When a robot's hand bends too far, it must land on something soft. One block is wanted on each side of the neck, 600 a year.

Everything is measured from the bend axis. The seat is a flat iron pad, parallel to the neck's axis and 76 mm from it, 48 mm wide, reaching from 203 to 258 mm behind the bend axis. Its front edge is rounded to 4 mm, and an M8 thread, 20 mm deep, stands in the middle of its width, 232 mm behind the bend axis. What arrives is the hand's round rim: 115 mm radius about the hand's own axis, from 178 to 218 mm ahead of the bend axis. Normal bending ends at 125°. First contact should come within the next degree, and at 128° iron meets iron.

The drive can push with 6,500 Nm, about 32 kN at the rim. Grease, coolant, 5 to 45 °C. The block must come off without dismantling the hand.

At 125° of bend the rim comes in at about 55° to the seat. A square block would be hit on its edge, so the front is cut to a 55° slope that the rim meets flat, over some 26 mm of length. The block is 36 mm high, and its slope is placed for first contact at about 125.5°.

It is 42 mm wide and 48 mm long, inside the pad, though its front 3 mm stand over the rounded edge. One M8 screw holds it, set 4 mm back from the middle so that its 16 mm pocket stays behind the slope. The pocket is 30 mm deep, which keeps the head below anything the rim can reach. In the 6 mm of rubber under it, a 10.5 mm hole grips a steel sleeve.

NBR of 90 Shore A resists the grease and is moulded in one shot. To hold the drive's full push it would have to bear a mean pressure of about 29 MPa, which is severe, and it yields long before that. By 128° the rim has sunk some 9 mm into it, a fifth of the 43 mm of rubber behind the slope. At a modulus of about 20 MPa, that takes only some 5 kN over the slope's 26 x 42 mm. So the block softens the landing, but at full push iron meets iron and bears the rest. Most of the push on the slope drives the block back along the pad, against its screw. The screw's hold, squeeze and life must be tested.

CAD program (CadQuery, mm):

```python
"""Neck buffer."""

import cadquery as cq

BUFFER_GRIP, LIMITER = 6, [(11, 0, 5.6), (15, 5.6, 7)]  # a steel sleeve takes the load of each screw
NECK_BUFFER_SCREW = -6


def limiter_holes(body, height, places):
    return (
        body.copyWorkplane(cq.Workplane("XY", origin=(0, 0, height)))
        .pushPoints(places)
        .cboreHole(LIMITER[0][0] - 0.5, 16, height - BUFFER_GRIP)
    )


def make_neck_buffer():
    """Of 90 Shore A; the hand's rim meets its slope.

    The origin is on the seat, 226 mm behind the bend axis; x points toward that axis, and z away from the neck.
    """
    block = (
        cq.Workplane("XZ")
        .polyline([(-26, 0), (22, 0), (21, 13), (5, 36), (-24, 36)])
        .close()
        .extrude(21, both=True)
        .edges("|Y and >Z")
        .fillet(4)
    )
    return limiter_holes(block, 36, [(NECK_BUFFER_SCREW, 0)])


result = make_neck_buffer()
```
